Inside a removable battery, five sprung clips meet five blades on the bike. Design their housing. Origin: back of the middle clip, on the tray's floor; x points to the blades.

Clips stand at 9 pitch. Free, each is 7 wide and 20.1 long; it is 8.8 high, with its open end 5.2 wide. Blades 1.52 thick enter from x = 23, where the housing seats against the tray's wall. They occupy z = 0.65 to 7.15 and end at x = 10.5. Behind the outer clips, two copper links 1.9 thick and 9 high run from y = ±6.5 to ±42.5.

Tray bosses for 2.9 screws end at z = 9, at (12, ±28). Cell holders begin at x = –5.

Docking pushes each clip with up to 12 N, and undocking pulls it. Current is 25 A in each outer clip, 54.6 V between poles. Water reaches the clips but must not pass into the case. 30,000 a year.

The tray's floor can close the clips in from below, so the block is a lid with pockets open underneath. Clips and links load from that side before it is set down. Glass-filled nylon V0 stands the warmth of the contacts.

The body is 48 wide and 11 high with a 2 mm roof. Each pocket is 7.6 wide, which lets the legs spread, with walls of at least 1.4 between neighbours.

Toward the blades a pocket narrows to 3.9. The clip's 5.2 mm open end can't pass that, so undocking doesn't pull it out. A blade still has 1.1 on each side, and a 45-degree lead-in catches one that comes in off centre.

Slots behind the pockets hold the links and let them out at the sides. Two ears at z = 9 take the screws. The outer walls are plain for the sealant, which must also run round each link where it leaves the block.

The part in build123d (millimetres):

```python
"""Contact block. Five pockets, closed below by the tray's floor and seated against its step; its origin is the foot of the middle clip."""

from math import radians, tan
from build123d import *

SIDES = NEAR, FAR = -1, 1
DRAFT = 1
RIB_DRAFT = 0.6
SEAM = 11
WALL = 2.5
CLEAR = 3.2
STEP_X = 318
WINDOW_X = STEP_X - WALL
CONTACT_PITCH = 9
CLIP_LEG = [(0, 3.5), (17, 0.55), (19.5, 2.3)]
CLIP_X = WINDOW_X - 23
LINK_T, LINK_H, LINK_Y = 1.9, 9, (6.5, 42.5)
BLOCK_H, BLOCK_HALF, BLOCK_EAR, BLOCK_MOUTH = LINK_H + 2, 24, (12, 28), 3.9


def slope(degrees):
    return tan(radians(degrees))


def downward(z):
    return Plane((0, 0, z), (1, 0, 0), (0, 0, -1))


def pair(x, y):
    return [(x, s * y) for s in SIDES]


front, back, roof = -LINK_T - 2.2, WINDOW_X - CLIP_X + SEAM * slope(DRAFT), LINK_H
with BuildPart() as block:
    with BuildSketch(downward(BLOCK_H)), Locations(((front + back) / 2, 0)):
        RectangleRounded(back - front + 0.4, 2 * BLOCK_HALF, 1)
    extrude(amount=BLOCK_H, taper=DRAFT)
    with BuildSketch(Plane.XY.offset(roof)):
        with Locations((BLOCK_EAR[0], 0)):
            SlotCenterToCenter(2 * BLOCK_EAR[1], 8, rotation=90)
        with Locations(pair(*BLOCK_EAR)):
            Circle(CLEAR / 2, mode=Mode.SUBTRACT)
    extrude(amount=2)
    with BuildSketch():
        with GridLocations(0, CONTACT_PITCH, 1, 5), Locations((-0.1, 0)):
            Rectangle(CLIP_LEG[-1][0] + 1.3, CONTACT_PITCH - 1.4, align=(Align.MIN, Align.CENTER))
            Rectangle(back + 2, BLOCK_MOUTH, align=(Align.MIN, Align.CENTER))
        with Locations(pair(-LINK_T / 2, sum(LINK_Y) / 2)):
            Rectangle(LINK_T + 0.3, LINK_Y[1] - LINK_Y[0] + 0.6)
    extrude(amount=roof, taper=RIB_DRAFT, mode=Mode.SUBTRACT)
    with BuildSketch(), Locations((back, 0)), GridLocations(0, CONTACT_PITCH, 1, 5):
        RegularPolygon(BLOCK_MOUTH / 2 + 1, 4)  # lead-in for the blades
    extrude(amount=roof, taper=RIB_DRAFT, mode=Mode.SUBTRACT)

result = block.part
```
